Floor and rear wall of a water heater's case, 6 kg on four glued feet, 20 mm across, at (±72; 35, 335). All mm: x from the middle, y back from the front, z from the underside.

- On the floor, M4: pump (24.5, 76.5; 255, 290), heater block (−34.5, −24.5; 195, 325), partition (8; 262, 340), relay (45; 106.2, 153.8). Power supply, M3: (−67.5, −12.5; 90).
- Rear wall, outer face y 360, as (x, z): 19 mm hose (50.5, 44); grommet for an 18 mm hole (−45.5, 84); 16 mm sockets (15 and 55, 158); mains inlet, 27.5 × 47.5, M3 screws ±20 in x (−45, 146); M4 earth stud (−45, 35).
- Side panels at x ±92, M4 at (y 170, z 12) and (y 348, z 97). Cover underside: z 182.5.

The pump bay, x above −4 and y above 205, may leak and must drain. The remainder is live and needs cooling air. 120 a year.

Floor and rear wall come from one 1.5 mm sheet with a single long bend, so there is no seam below the hose and tube openings. The sheet is 184 mm wide to fit between the side panels, and the wall ends 0.4 mm under the cover.

DC01 steel takes clinch nuts and studs well at this thickness. Two tabs on each side, 24 mm wide, are bent up flush with the edges and carry the side panels' M4 nuts. They are bent first, while the blank is still flat, then the back.

Water and air get separate slots. Twelve, 4 × 24 mm, drain the pump bay. Seven, 4 × 30 mm, let air in ahead of it at y 180. High in the rear wall, two more let warm air out of the live side and five vent the pump bay. All are 4 mm wide, which keeps fingers out. The rear row of drain slots is centred at y 311, which clears the foot at (72, 335) by 2 mm. At y 320 the foot would cover the rear ends of two slots, by up to 7 mm, and a leak would wet its glue. The outer edges are broken before powder coating, and the earth point is kept bare.

The model, in build123d:

```python
"""Heater base."""

from build123d import *

X, Y, Z = Vector(1, 0, 0), Vector(0, 1, 0), Vector(0, 0, 1)
HIGH = (Align.CENTER, Align.CENTER, Align.MAX)
SIDES = (1, -1)
CLEAR = {3: 3.4, 4: 4.5, 5: 5.5}
CLINCH = {3: (4.2, 6.3, 1.5), 4: (5.4, 7.9, 2), 5: (6.4, 8.7, 2)}  # shank, body, height
OUTLET_AT = (0, 52)
INLET_AT = (240, 92)
INLET_CUT = (27.5, 47.5)
INLET_HOLE = 20
SOCKET_D = 16
HEATER_AT = Vector(474.5, -116, 8)
HEATER_W = 187
HEATER_D = 360
HEATER_H = 184
HEATER_T = 1.5
HEATER_X = HEATER_W / 2 - HEATER_T
TAB_W, TAB_H, TAB_HOLE = 24, 20, 12
BASE_TABS = [(Vector(0, 170, 0), Z), (Vector(0, HEATER_D, 97), -Y)]
PUMP_AT = Vector(50.5, 325, OUTLET_AT[1] - HEATER_AT.Z)
PUMP_HOLES = [(s * 26, y) for s in SIDES for y in (-70, -35)]
FLOW_AT = Vector(-45.5, 260, INLET_AT[1] - HEATER_AT.Z)
FLOW_LOW = -42.5
FLOW_FEET = [(x, t * 65, FLOW_LOW) for x in (11, 21) for t in SIDES]
COIL_D = 14
COIL_RISE = 72
COIL_ACROSS = Vector(PUMP_AT.X - FLOW_AT.X, 0, COIL_RISE)
COIL_BACK = FLOW_AT + COIL_ACROSS
WALL_X = -4
WALL_SCREWS = [(WALL_X + 12, y) for y in (262, 340)]
GROMMETS = {"Tube grommet": (18, COIL_D - 1, (COIL_BACK.X, COIL_BACK.Z)), "Lead grommet": (12, 8, (20, 135))}  # hole, bore, and x and z; a second tube grommet seals the back wall
RELAY_AT, RELAY_HOLES, SMALL_SUPPLY_AT, SMALL_SUPPLY_HOLES = (45, 130), (-23.8, 23.8), (-40, 90), (-27.5, 27.5)
HEATER_INLET_AT, HEATER_SOCKETS, HEATER_EARTH_AT = (-45, 146), [(15, 158), (55, 158)], (-45, 35)
HOSE_D = 19


def aim(at, z, x=None):
    """The place at a point whose z axis has that direction."""
    return Plane(origin=at, z_dir=z, x_dir=x).location


def block(x0, x1, y0, y1, z0, z1, mode=Mode.ADD):
    with Locations(((x0 + x1) / 2, (y0 + y1) / 2, (z0 + z1) / 2)):
        Box(abs(x1 - x0), abs(y1 - y0), abs(z1 - z0), mode=mode)


def holes(points, out, d, depth):
    """Holes from points on a face; out is the way that the face looks."""
    with Locations(*[aim(p, out) for p in points]):
        Cylinder(d / 2, depth, align=HIGH, mode=Mode.SUBTRACT)


def level(points, z):
    return [(p[0], p[1], z) for p in points]


def outline(corners, radii, plane=Plane.XY):
    """A polygon with one radius for each corner, 0 where it stays sharp."""
    with BuildSketch(plane) as shape:
        turn = sum(a[0] * b[1] - a[1] * b[0] for a, b in zip(corners, corners[1:] + corners[:1]))
        Polygon(*(corners if turn > 0 else corners[::-1]), align=None)
        for corner, r in zip(corners, radii):
            if r:
                fillet(shape.vertices().sort_by_distance((*corner, 0))[0], r)
    return shape.sketch


def strip(path, t, radii, plane):
    """The section of a bent sheet: path runs along one face, the metal lies to its left, radii are the inside ones."""
    points = [Vector(p) for p in path]
    ways = [(b - a).normalized() for a, b in zip(points, points[1:])]
    left = [Z.cross(w) for w in ways]
    shifts = [left[0], *[(a + b) / (1 + a.dot(b)) for a, b in zip(left, left[1:])], left[-1]]
    other = [((p + s * t).X, (p + s * t).Y) for p, s in zip(points, shifts)]
    outer = [a.cross(b).Z > 0 for a, b in zip(ways, ways[1:])]
    near, far = [r + t * o for r, o in zip(radii, outer)], [r + t * (not o) for r, o in zip(radii, outer)]
    return outline(list(path) + other[::-1], [0, *near, 0, 0, *far[::-1], 0], plane)


def pads(plane, places, height, r=0, mode=Mode.ADD):
    """A pattern of rounded rectangles (x, y, width, height) that stand on the plane."""
    for size in sorted({p[2:] for p in places}):
        with BuildSketch() as shape:
            RectangleRounded(*size, r) if r else Rectangle(*size)
        pad = extrude(shape.sketch, amount=height, mode=Mode.PRIVATE)
        with Locations(*[plane.location * Pos(x, y) for x, y, *other in places if tuple(other) == size]):
            add(pad, mode=mode)


def windows(plane, places, depth, r=0):
    """Cuts (x, y, width, height) through a sheet that lies behind the plane."""
    pads(plane.offset(-depth), places, depth, r, Mode.SUBTRACT)


def edge_tab(edge, out, up, width, height, t, hole, hole_at):
    """A tab bent up flush with a sheet's edge, between two reliefs, with one hole."""
    plane = Plane(origin=edge, x_dir=out, z_dir=up)
    with Locations(plane.location):
        block(-3 * t, 0, -width / 2 - t, width / 2 + t, 0, t, Mode.SUBTRACT)
    extrude(strip([(-3 * t, 0), (0, 0), (0, height)], t, [t], Plane(origin=edge, x_dir=out, z_dir=out.cross(up))), amount=width / 2, both=True)
    holes([Vector(edge) + up * hole_at], out, hole, t)


def inlet_cut(plane, at, t):
    windows(plane, [(*at, *INLET_CUT)], t, 2)
    holes([plane.from_local_coords((at[0] + s * INLET_HOLE, at[1])) for s in SIDES], plane.z_dir, CLINCH[3][0], t)


HEATER_BACK = Plane(origin=(0, HEATER_D, 0), x_dir=-X, z_dir=Y)


def heater_tabs(tabs):
    for at, inward in tabs:
        for s in SIDES:
            edge_tab(at + X * s * HEATER_X, X * s, inward, TAB_W, TAB_H, HEATER_T, CLINCH[4][0], TAB_HOLE)


floor = lambda points, d: holes(level(points, 0), -Z, d, HEATER_T)
back = lambda points, d: holes([(x, HEATER_D, z) for x, z in points], Y, d, HEATER_T)
with BuildPart() as base:
    extrude(strip([(2.2, 0), (HEATER_D, 0), (HEATER_D, HEATER_H - HEATER_T - 0.4)], HEATER_T, [HEATER_T], Plane.YZ), amount=HEATER_X, both=True)
    heater_tabs(BASE_TABS)
    floor([(PUMP_AT.X + x, PUMP_AT.Y + y) for x, y in PUMP_HOLES] + [(FLOW_AT.X + x, FLOW_AT.Y + y) for x, y, _ in FLOW_FEET] + WALL_SCREWS, CLEAR[4])
    floor([(RELAY_AT[0], RELAY_AT[1] + y) for y in RELAY_HOLES], CLINCH[4][0])
    floor([(SMALL_SUPPLY_AT[0] + x, SMALL_SUPPLY_AT[1]) for x in SMALL_SUPPLY_HOLES], CLEAR[3])
    windows(Plane.XY.offset(HEATER_T), [(x, 180, 4, 30) for x in range(0, 61, 10)], HEATER_T, 1.9)  # air inlet
    windows(Plane.XY.offset(HEATER_T), [(x, y, 4, 24) for x in range(25, 76, 10) for y in (228, 311)], HEATER_T, 1.9)  # a leak runs out here, clear of the rear foot
    windows(HEATER_BACK, [(-x, 122, 4, 30) for x in range(25, 66, 10)] + [(-x, 150, 4, 30) for x in (-84, -76)], HEATER_T, 1.9)  # air outlets
    back([(PUMP_AT.X, PUMP_AT.Z)], HOSE_D + 3)
    back([(FLOW_AT.X, FLOW_AT.Z)], GROMMETS["Tube grommet"][0])
    back(HEATER_SOCKETS, SOCKET_D + 0.3)
    back([HEATER_EARTH_AT], 4)
    inlet_cut(HEATER_BACK, (-HEATER_INLET_AT[0], HEATER_INLET_AT[1]), HEATER_T)

result = base.part
```
